In the cylinder that balances a robot's arm, one rod joins the piston to the eye on the arm. It only ever pulls.

- Piston and eye each have a blind M24×1.5 socket, threaded for 30 mm and countersunk to 24.6 mm, with a flat seat round its mouth. The seats lie 356 mm apart and face each other.
- The rod slides in a bush, a lip seal and a wiper, all for 30 mm. Stroke: 246 mm.
- With the rod fully in, the eye's seat stands 20 mm outside the wiper's outer face.
- The seal is already in place when the rod is pushed through it, eye end first.
- Pull: pulses between 23 and 53 kN, several times a minute for years.
- Both joints are tightened to 220 N·m, about 65 kN, and must not open under load. The sealing surface mustn't be gripped.
- Oil inside, damp air under a bellows outside. 1,500 a year.

Pulsing pull and a sliding seal ask for a tough core and a hard skin: 42CrMo4 ground bar, turned, threaded and chromed.

- Both ends are M24×1.5 and 28 mm long with their relief, 2 mm short of the sockets' thread, so the shoulders seat first.
- The smallest section is the thread relief, 21.6 mm: 53,000 / 366 = 145 N/mm², or 177 at the 65 kN preload. Its corners are rounded at 1.5 mm, because pulses crack sharp ones.
- The last 16 mm at the eye end are turned down to 28 mm. They pass under the seal's lip, and a 20° slope then lifts the lip onto the chrome. Neck and slope take 18.8 mm, inside the 20 mm that never enter the wiper.
- Two flats, 24 mm across, sit on this neck for the spanner, away from the sealing surface.

CAD program (CadQuery, mm):

```python
"""Piston rod."""

import math
import cadquery as cq

SHOULDER_OUT, SHOULDER_UP = 350, 675
TAIL = (-420, 590)  # rear pin of the counterbalance
CRANK = 232  # the arm's shoulder axis to the counterbalance's front pin
PISTON_LENGTH = 38
PISTON_HOME = 71
ROD, ROD_THREAD, ROD_END, EYE_NECK = 30, (24, 1.5), 28, (36, 78)
ROD_RELIEF = dict(d=21.6, floor=3.2, radius=1.5, flank=30)  # after DIN 76, with twice its radius
ROD_NECK = dict(d=28, length=16, slope=20, flats=24, flats_length=12)  # it passes under the seal's lip, which the slope then leads onto the chrome

PIN_SPAN = math.dist(TAIL, (SHOULDER_OUT, SHOULDER_UP))
RELIEF_END = ROD_RELIEF["floor"] + (ROD_THREAD[0] - ROD_RELIEF["d"]) / 2 / math.tan(math.radians(ROD_RELIEF["flank"]))


def rod_end(shoulder, side):
    """An end of the piston rod, from the shoulder outward."""
    r, root = ROD_THREAD[0] / 2, ROD_RELIEF["d"] / 2
    return [(radius, shoulder + side * z) for radius, z in ((root, 0), (root, ROD_RELIEF["floor"]), (r, RELIEF_END), (r, ROD_END - r + root), (root, ROD_END))]


ROD_LENGTH = round(PIN_SPAN - CRANK) - EYE_NECK[1] - PISTON_HOME - PISTON_LENGTH
NECK_START = ROD_LENGTH - ROD_NECK["length"]
ROD_SLOPE = (ROD - ROD_NECK["d"]) / 2 / math.tan(math.radians(ROD_NECK["slope"]))
ROD_NOSE = [(ROD / 2, NECK_START - ROD_SLOPE), (ROD_NECK["d"] / 2, NECK_START), (ROD_NECK["d"] / 2, ROD_LENGTH)]
ROD_ENDS = [rod_end(0, -1), rod_end(ROD_LENGTH, 1)]

# the reliefs are rounded, for the pull pulses between 23 and 53 kN
piston_rod = (
    cq.Workplane("XZ")
    .polyline([(0, -ROD_END), *ROD_ENDS[0][::-1], (ROD / 2, 0), *ROD_NOSE, *ROD_ENDS[1], (0, ROD_LENGTH + ROD_END)])
    .close()
    .revolve(360, (0, 0, 0), (0, 1, 0))
    .edges("%CIRCLE")
    .filter(lambda e: e.radius() < ROD_RELIEF["d"] / 2 + 0.01 and -RELIEF_END < e.Center().z < ROD_LENGTH + RELIEF_END)
    .fillet(ROD_RELIEF["radius"])
)

# wrench flats, with rounded roots
flat = (
    cq.Workplane("XY")
    .box((ROD - ROD_NECK["flats"]) / 2, ROD, ROD_NECK["flats_length"], centered=(False, True, True))
    .edges("<X and |Y")
    .fillet(1)
    .translate((ROD_NECK["flats"] / 2, 0, NECK_START + 1 + ROD_NECK["flats_length"] / 2))
)
piston_rod = piston_rod.cut(flat).cut(flat.rotate((0, 0, 0), (0, 0, 1), 180))

result = piston_rod
```
